The turret of a welding robot has a service opening in a flat face that slopes at 30°, and it needs a lid against spatter and dust. Measure from a datum on the face's centreline, positive down the slope. The opening runs from -58 to 172 mm; its half-width grows from 43 mm at the upper end to 51 mm at 30 mm, and stays so. Six M4 threads wait at -30 mm (52 mm to either side), 70 mm and 160 mm (58 mm to either side).

Fitters lean on it, so 200 N in the middle may press it in by no more than 1 mm, as connectors lie beneath. It sits close to the turning axis. It comes off for service, and 1,000 are wanted each year.

A flat lid is enough, since the face is flat and nothing has to be sealed under pressure. It is laser-cut from 2 mm DC01 and painted, with no bends and no tool to pay for.

The opening is 102 mm wide. Taken as a long plate resting on its edges, the lid gives by 0.185 × 200 × 102² / (210,000 × 2³) = 0.23 mm. Aluminium of the same thickness would give three times that, and the weight it saves hardly matters so near the axis.

The outline follows the opening with 10 to 15 mm of lap, from -68 to 184 mm, and narrows toward the top as the opening does. Its corners have a 12 mm radius. Holes of 4.5 mm give the M4 screws some play for the casting.

The part in CadQuery (millimetres):

```python
"""Turret cover."""

import cadquery as cq


def both_sides(spots):
    return [*spots, *((x, -y) for x, y in reversed(spots))]


ROOF_TAPS = both_sides([(-30, 52), (70, 58), (160, 58)])
SKIN = 2
TURRET_COVER = both_sides([(-68, 52), (35, 66), (184, 66)])

result = (
    cq.Workplane("XY")
    .polyline(TURRET_COVER)
    .close()
    .extrude(SKIN)
    .edges("|Z")
    .fillet(12)
    .faces(">Z")
    .workplane(origin=(0, 0, 0))
    .pushPoints(ROOF_TAPS)
    .hole(4.5)
)
```
